- Carries a 500 kg robot on its pedestal along two floor rails; the load's centre may lie 400 off the pedestal's middle.
- Datum: middle of the main top face, x across, y along.
- Six guide blocks, 60 wide, at x ±275, y −400, 20, 440; tops 20 below datum; four M8 each, on 40 x 60. The right ones locate it.
- Pedestal foot 370 x 480 at y −235: eight M16 on 330 x 436, two pins.
- Drive: plate 150 x 220, axis at x 149.8, y 410, spigot 130. It enters from above, 9 toward −x, then slides into mesh. An oiling pinion, 60 across, sits at x 161, y 320.
- Buffer strikers on both end faces, x ±245. Switches M18 x 1 at x 230, y ±535.
- Tower, pump and fittings: threads by hole list.
- Welding set, 300 x 480, 60 kg, beyond y −560.
- Indoors. 40 a year.

One flat plate can hold all these seats in true relation, where a welded frame would need the same milling and more joints. I take 25 mm S235, 610 x 1,120, with an apron of 360 x 550 for the welding set.

With the load 400 off, one side carries 2.45 + 4.9 x 400 / 550 = 6.0 kN. Over the 110 from pedestal bolts to blocks, on a net 432 x 24 mm, that is 16 MPa.

The outline is laser cut. The blank is stress-relieved before milling, so that the seats stay true.

- **Blocks:** seats 5 deep. The right step is the shoulder the blocks are clamped against; the left one stands 1 clear, so those blocks find their rail.
- **Pedestal:** a seat 1 deep.
- **Drive:** a pocket 8 deep in which its plate slides. The round opening of 138 is lengthened by 9, so spigot and pinion drop in clear of the rack.

The block screws' heads are sunk below the deck.

The welding set has to be held on both sides. The apron's five M6 can't do that: they all lie near its left edge, at x −123 to −160, y −858 to −978. When the brake alone stops the carriage from 1.2 m/s in 155 mm, that is 4.6 m/s²; a loose set would need a friction of 0.47 to stay put, and painted steel doesn't give that. So the apron has four M8 threads right through, at x ±165, y −655 and −1,015, for angles bolted to both sides of the set. Against the buffers, at 67 m/s², the set pushes with 4 kN; four M8 of 8.8, at 16 kN each and a friction of 0.15, hold 9.6 kN.

The model, in FreeCAD:

```python
"""Carriage plate."""

import math
import FreeCAD as App
import Part
from FreeCAD import Vector

RAIL_X = 275
BLOCK_W = 60
BLOCK_HOLES = [(x, y) for x in (-20, 20) for y in (-30, 30)]
BLOCK_ROWS = [(-400, 0), (20, 0), (440, 180)]  # place under the carriage, and the way its oil port faces
RACK_PITCH = 10
RACK_LINE = 26
RACK_BACK = 214
PINION_TEETH = 24
FELT_TEETH = 17
PINION_R, FELT_R = (n * RACK_PITCH / math.tau for n in (PINION_TEETH, FELT_TEETH))
GUARD_SCREW_X = 230
BUFFER_X = 245
STRIKER_PITCH = 30
LANE = -17  # middle of the trough beside the rack
BOND_AT = 425
CAR_W = 610
CAR_L = 1120
CAR_T = 25
CAR_R = 10
REBATE, REBATE_X = 5, RAIL_X - BLOCK_W / 2  # milled seats for the guide blocks
REBATES = {1: REBATE_X, -1: REBATE_X - 1}  # the right blocks are clamped against their shoulder while they are screwed on; the left ones find their rail
APRON_W, APRON_L = 360, 550
APRON_HOLES, APRON_TAP = [(-123, -858), (-160, -858), (-160, -936), (-160, -978), (-123, -978)], 6
SET_HOLES, SET_TAP = [(x, y) for x in (-165, 165) for y in (-655, -1015)], 8  # for the angles on both sides of the welding set
STRIKER_SCREW_Z, STRIKER_TAP = (REBATE - CAR_T) / 2, 8
BLOCK_HEAD, BLOCK_SINK, OIL_HOLE_D, OIL_HOLE_OFF = 14, 9, 10, 84
SMALL_TAPS, TAP_ROOM = {4: 10, 5: 12}, 3  # small threads are blind: their depth, and the drilled room below
OIL_HOLES = [(s * RAIL_X, y + (-OIL_HOLE_OFF if turn else OIL_HOLE_OFF)) for s in (1, -1) for y, turn in BLOCK_ROWS]
SWITCHES = [(GUARD_SCREW_X, y) for y in (-535, 535)]
SWITCH_D = 18
PED_Y = -235
PED_W = 370
PED_L = 480
PED_BOLTS = [(x, y) for x in (-165, 0, 165) for y in (-218, 0, 218) if x or y]
PED_SINK, PED_MARGIN, PED_R = 1, 2, 8  # its milled seat in the carriage's top
PED_PINS = [(-160, -160), (160, 160)]
PIN_SHANK = 8
PIN_HOLE = 10
PIN_PRESS = 0.03
DRIVE_X, DRIVE_Y = RACK_BACK - RACK_LINE - PINION_R, 410
FELT_X, FELT_Y = RACK_BACK - RACK_LINE - FELT_R, 320
POCKET_DEEP, POCKET_X, POCKET_R, POCKET_PLAY, UNMESH = 8, (64, 236), 10, 0.3, 9
OPENING_D, FELT_OPENING_D = 138, 68
MOUNT_L = 220
MOUNT_SCREWS = [(-54, -92), (66, -92), (-40, 92), (66, 92)]
PUSH_X = 50
PUSH_PITCH = 30
PAN_AT = (92, 380)
PAN_L = 200
PAN_SCREW = (53, 13)
TOWER_Y = 555
TOWER_SCREWS = [(-113, -48), (-113, -12), (-55, -30), (55, -30)]
PUMP_X = -184
PUMP_Y = 268
BRACKET_SCREWS = [(48, -55), (48, 55)]
MANIFOLD_AT = (-52, 170)
MANIFOLD_SCREWS = 108
OIL_D = 4
SENSOR_D = 5
CLIP_REACH = 8
OIL_CLIPS = {0: -130, 2: 240, 3: -130, 5: 160}  # guide block, and where its line is held
SWITCH_LANES = [(1, 230, GUARD_SCREW_X), (0, 245, 243)]  # each switch's port on the hub, and where its lead crosses the carriage and runs along it
CLIPS = {  # place, and the way to the screw
    OIL_D: [(OIL_HOLES[k][0], y, 180 * (OIL_HOLES[k][0] < 0)) for k, y in OIL_CLIPS.items()],
    SENSOR_D: [(SWITCH_LANES[0][2], y, 0) for y in (170, -130, -350)] + [(SWITCH_LANES[1][2], 320, 0), (72, SWITCH_LANES[0][1], -90), (72, SWITCH_LANES[1][1], 90)],
}
ROBOT_PANEL_AT = (-16, 315)
ROBOT_PANEL_SCREW = (45, 28)
HUB_AT = (-95, 310)
HUB_SCREWS = 96
CLEAR = {4: 4.5, 5: 5.5, 6: 6.6, 8: 9, 10: 11, 12: 13.5, 16: 17.5}
PITCH = {4: 0.7, 5: 0.8, 6: 1, 8: 1.25, 10: 1.5, 12: 1.75, 16: 2}
DRILL_POINT = 0.3  # of its diameter
DOWN = Vector(0, 0, -1)
SIDES = (1, -1)


def slab(x0, x1, y0, y1, z0, z1):
    return Part.makeBox(x1 - x0, y1 - y0, z1 - z0, Vector(x0, y0, z0))


def holes(part, d, starts, depth, way=DOWN):
    return part.cut([Part.makeCylinder(d / 2, depth, p, way) for p in starts])


def blind_holes(part, d, starts, depth, way=DOWN):
    """Holes that end in the drill's point."""
    part = holes(part, d, starts, depth, way)
    return part.cut([Part.makeCone(d / 2, 0, DRILL_POINT * d, p + way * depth, way) for p in starts])


def round_corners(solid, r):
    """Fillets on the upright edges."""
    return solid.makeFillet(r, [e for e in solid.Edges if e.BoundBox.ZLength > e.Length / 2])


def plate(w, l, r, t, at=(0, 0), z=0):
    x, y = at
    return round_corners(slab(x - w / 2, x + w / 2, y - l / 2, y + l / 2, z, z + t), r)


def slot(x, y, pitch, d, z, t):
    """A slot along x; pitch is the distance between the centres of its ends."""
    x0, x1, r = x - pitch / 2, x + pitch / 2, d / 2
    a, b = Vector(x0, y - r, z), Vector(x1, y - r, z)
    c, e = Vector(x1, y + r, z), Vector(x0, y + r, z)
    outline = Part.Wire([
        Part.LineSegment(a, b).toShape(),
        Part.Arc(b, Vector(x1 + r, y, z), c).toShape(),
        Part.LineSegment(c, e).toShape(),
        Part.Arc(e, Vector(x0 - r, y, z), a).toShape(),
    ])
    return Part.Face(outline).extrude(Vector(0, 0, t))


def pair(x, rows):
    return [(s * x, y) for y in rows for s in SIDES]


STRIKER_HOLES = pair(STRIKER_PITCH / 2, [0])


def moved(points, at):
    return [(x + at[0], y + at[1]) for x, y in points]


def at_height(points, z=0):
    return [Vector(x, y, z) for x, y in points]


def clip_screw(x, y, turn, d):
    reach, angle = CLIP_REACH + d / 2, math.radians(turn)
    return x + reach * math.cos(angle), y + reach * math.sin(angle)


BLOCK_SCREWS = [p for s in SIDES for y, _ in BLOCK_ROWS for p in moved(BLOCK_HOLES, (s * RAIL_X, y))]
DECK_PINS = moved(PED_PINS, (0, PED_Y))
PED_SEAT = (PED_W + 2 * PED_MARGIN, PED_L + 2 * PED_MARGIN, PED_R + PED_MARGIN)
STRIKER_SCREWS = {  # end of the carriage, places
    end: [p for s in SIDES for p in moved(STRIKER_HOLES, (s * BUFFER_X, end * CAR_L / 2))] for end in SIDES
}
PUSH_SCREWS = [(0, s * PUSH_PITCH / 2) for s in SIDES]
PAN_SCREWS = [(PAN_SCREW[0], s * (PAN_L / 2 + PAN_SCREW[1])) for s in SIDES]
DECK_SCREWS = {  # what is screwed to the carriage: thread, places
    "pedestal": (16, moved(PED_BOLTS, (0, PED_Y))),
    "drive": (10, moved(MOUNT_SCREWS, (DRIVE_X, DRIVE_Y))),
    "tower": (8, moved(TOWER_SCREWS, (LANE, TOWER_Y))),
    "pump": (8, moved(BRACKET_SCREWS, (PUMP_X, PUMP_Y))),
    "push": (6, moved(PUSH_SCREWS, (PUSH_X, DRIVE_Y))),
    "panel": (6, moved(pair(ROBOT_PANEL_SCREW[0], ROBOT_PANEL_SCREW[1:]), ROBOT_PANEL_AT)),
    "manifold": (5, moved(pair(MANIFOLD_SCREWS / 2, [0]), MANIFOLD_AT)),
    "hub": (5, moved([(0, s * HUB_SCREWS / 2) for s in SIDES], HUB_AT)),
    "guard": (6, moved(PAN_SCREWS, PAN_AT)),
    "earth": (6, [(LANE, BOND_AT)]),
    "clips": (4, [clip_screw(x, y, turn, d) for d, places in CLIPS.items() for x, y, turn in places]),
}


def carriage_blank():
    w, l, a = CAR_W / 2, CAR_L / 2, APRON_W / 2
    corners = [(-w, l), (-w, -l), (-a, -l), (-a, -l - APRON_L), (a, -l - APRON_L), (a, -l), (w, -l), (w, l)]
    outline = Part.makePolygon(at_height(corners + corners[:1], -CAR_T))
    blank = round_corners(Part.Face(outline).extrude(Vector(0, 0, CAR_T)), CAR_R)
    # the pinions drop through the opening clear of the rack, then slide into mesh
    for x, y, d in ((DRIVE_X, DRIVE_Y, OPENING_D), (FELT_X, FELT_Y, FELT_OPENING_D)):
        blank = blank.cut(slot(x - UNMESH / 2, y, UNMESH, d, -CAR_T, CAR_T))
    return blank


deck = carriage_blank()
deck = deck.cut(plate(POCKET_X[1] - POCKET_X[0], MOUNT_L + POCKET_PLAY, POCKET_R, POCKET_DEEP, (sum(POCKET_X) / 2, DRIVE_Y), -POCKET_DEEP))
deck = deck.cut(plate(*PED_SEAT, PED_SINK, (0, PED_Y), -PED_SINK))
for s, x in REBATES.items():
    deck = deck.cut(slab(*sorted((s * x, s * CAR_W / 2)), -CAR_L / 2, CAR_L / 2, -CAR_T, REBATE - CAR_T))
deck = holes(deck, CLEAR[8], at_height(BLOCK_SCREWS), CAR_T)
deck = holes(deck, BLOCK_HEAD, at_height(BLOCK_SCREWS), BLOCK_SINK)
for d, points in [*DECK_SCREWS.values(), (APRON_TAP, APRON_HOLES), (SET_TAP, SET_HOLES), (OIL_HOLE_D, OIL_HOLES), (SWITCH_D, SWITCHES)]:
    deck = holes(deck, d, at_height(points), SMALL_TAPS.get(d, CAR_T))
    if d in SMALL_TAPS:
        deck = blind_holes(deck, d - PITCH[d], at_height(points), SMALL_TAPS[d] + TAP_ROOM)
deck = blind_holes(deck, PIN_SHANK - PIN_PRESS, at_height(DECK_PINS, -PED_SINK), PIN_HOLE)
for end, points in STRIKER_SCREWS.items():
    starts, inward = at_height(points, STRIKER_SCREW_Z), Vector(0, -end, 0)
    deck = holes(deck, 6, starts, STRIKER_TAP, inward)
    deck = blind_holes(deck, 6 - PITCH[6], starts, STRIKER_TAP + TAP_ROOM, inward)

result = deck
Part.show(result)
```
